When its latches open, a drone's battery has to rise off its plug by itself. Design the piece between the two springs and the pack. Datum: the pack's underside, on its centre line and 40 mm ahead of its middle; z 0 with the pack home.

The pack is 82 wide and has straight sides, with a 0.8 chamfer along its lower edges. It can be pushed 0.8 past home, so that its latches snap in. Two posts, 8 across, stand at x ±53 and end at z 36 under 12 mm washers, which stop the travel. The springs, 11.5 across, stand round the posts on a floor at z -2. They are 24 long with the pack home and push 31.5 N each. The piece must rise 12 mm. Under the pack the tray leaves a channel 17 wide, down to z -3 and out to x ±44.9.

It slides freely in rain and dust, and must not jam if the pack is lifted askew. 100 a year.

The springs stand beside the pack, but the push must come from under it. A strip bent like a hat does this in one piece: a bar under the pack, two legs up its sides, two ears over the springs.

It is 5052-H32 sheet, 2 thick and 16 wide, cut by laser and bent with an inside radius of 2. The legs stand 1.4 clear of the pack. The ears lie at z 22 to 24: their undersides meet the 24 mm springs, and their tops reach the washers after 12 mm. Under the bar 1 mm stays free, so the pack can be pushed past home. With the pack on its edges, the springs bow the bar's middle down by 0.4 of that, so the last 0.2 of the push presses it straight against the tray and takes about 14 N more.

With the pack's load spread evenly, the bar's middle sees 31.5 x (53 - 20.5) / 10.7 = 96 MPa, about half the sheet's yield.

The guide holes are slots of 8.6 x 9.8, with 0.3 of play round the posts and 1.2 more on the outer side. They are milled in a jig after bending, because scatter in the bends would shift them and make the ears bind.

Under load, 0.3 alone would be too small. Even if the pack bears only on its edges, the bar's ends tilt by 31.5 x 12 x 41 / (70,000 x 10.7) = 0.021 rad, and the ears, 24 higher, lean in by 0.5 mm. With the load spread evenly they tilt by 0.044 rad, and with the legs' own bending the ears lean in by 1.2 mm. In round holes the ears would then rub on the posts; the slots, longer by those 1.2, still leave 0.3 free. Springs and washers are wider than the slots are long, so the ears still bear on both.

The model, in build123d:

```python
"""Ejector. A stirrup under the pack. Once the latches are pinched it pushes the pack off its plug, so far that the latches can't catch again: both hands are free to lift it out."""

import math
from build123d import *

SEAT_GAP = 2
CELL_T = 11.3
CELLS = 6
SPACER_T = 1
LINER_T = 3
CASE_WALL = 1.6
PLAY = 0.3
STACK_W = CELLS * CELL_T + (CELLS - 1) * SPACER_T
CASE_W = STACK_W + 2 * (LINER_T + CASE_WALL)
EJECT_AT = (53, -40)
EJECT_W = 16
EJECT_T = 2
EJECT_POST = 8
EJECT_FITTED = 24
EJECT_LEAN = 1.2  # the ears lean in by up to this much under load
EJECT_LEG_X = CASE_W / 2 + 1.4
EJECT_RISE = EJECT_FITTED - SEAT_GAP
SIDES = (1, -1)
CUT = Mode.SUBTRACT


def four(x, y, centre=(0, 0)):
    """The corners of a rectangle, or its two ends if it has no length."""
    return list(dict.fromkeys((centre[0] + i * x, centre[1] + j * y) for j in SIDES for i in SIDES))


with BuildPart() as part:
    inner, outer, tip, top = EJECT_LEG_X, EJECT_LEG_X + EJECT_T, EJECT_AT[0] + EJECT_W / 2, EJECT_RISE + EJECT_T
    half = [(outer, -EJECT_T), (outer, EJECT_RISE), (tip, EJECT_RISE), (tip, top), (inner, top), (inner, 0)]
    with BuildSketch(Plane.XZ) as sketch:
        with BuildLine():
            Polyline(*half, *[(-x, z) for x, z in reversed(half)], close=True)
        make_face()
        for radius, corners in ((EJECT_T, (half[1], half[5])), (2 * EJECT_T, (half[0], half[4]))):
            fillet([v for v in sketch.vertices() if any(math.dist((abs(v.X), v.Y), corner) < 0.01 for corner in corners)], radius)
    extrude(amount=EJECT_W / 2, both=True)
    with BuildSketch():
        SlotOverall(2 * tip, EJECT_W)
    extrude(amount=top, both=True, mode=Mode.INTERSECT)
    # guide slots, longer on their outer side
    with BuildSketch(Plane.XY.offset(EJECT_RISE)):
        with Locations(*four(EJECT_AT[0] + EJECT_LEAN / 2, 0)):
            SlotOverall(EJECT_POST + 2 * PLAY + EJECT_LEAN, EJECT_POST + 2 * PLAY)
    extrude(amount=EJECT_T, mode=CUT)

result = part.part
```
